If the control fails, a robot's turntable must be stopped at the end of its turn by a part that gives way and is then replaced. It sits in a Ø16 reamed hole through a steel block 15 mm thick; above the block's top, a cast dog sweeps past with its lower edge at 16 mm, under a turntable whose underside is at 24 mm. The moving arm brings 133 J, the dog yields at 22 kN, a polyurethane sleeve of Ø20 outside goes over the exposed length as a buffer, and 300 are built a year.

The pin has to fold before the dog breaks, so I want a soft steel that bends a long way without snapping. S235 flows at roughly 330 to 400 MPa. A Ø16 bar has a plastic modulus of 16³/6 = 683 mm³, and struck 16 mm up it folds at 14 to 17 kN. Ø18 could need 24 kN, and the dog would go first.

The folding moment is at least 225 N m, so 133 J are spent in about 34° of lean.

It is turned from bar and not hardened. At 36 long it fills the block and stands 21 above it, which overlaps the dog by 5 and clears the turntable by 3. The diameter is 16.04, for a press fit, and both ends have a 0.5 chamfer to start it in the hole and the sleeve on the pin.

The model, in CadQuery:

```python
"""Stop pin. Z = 0 is its lower end, at the block's underside; the block's top is at z = 15."""

import cadquery as cq

EDGE = 0.5  # chamfer on both ends

STOP_PIN_D = 16
STOP_PIN_L = 36
STOP_PIN_FIT = 0.04  # u6 in a reamed hole

result = (
    cq.Workplane("XY")
    .circle((STOP_PIN_D + STOP_PIN_FIT) / 2)
    .extrude(STOP_PIN_L)
    .faces("<Z or >Z")
    .edges()
    .chamfer(EDGE)
)
```
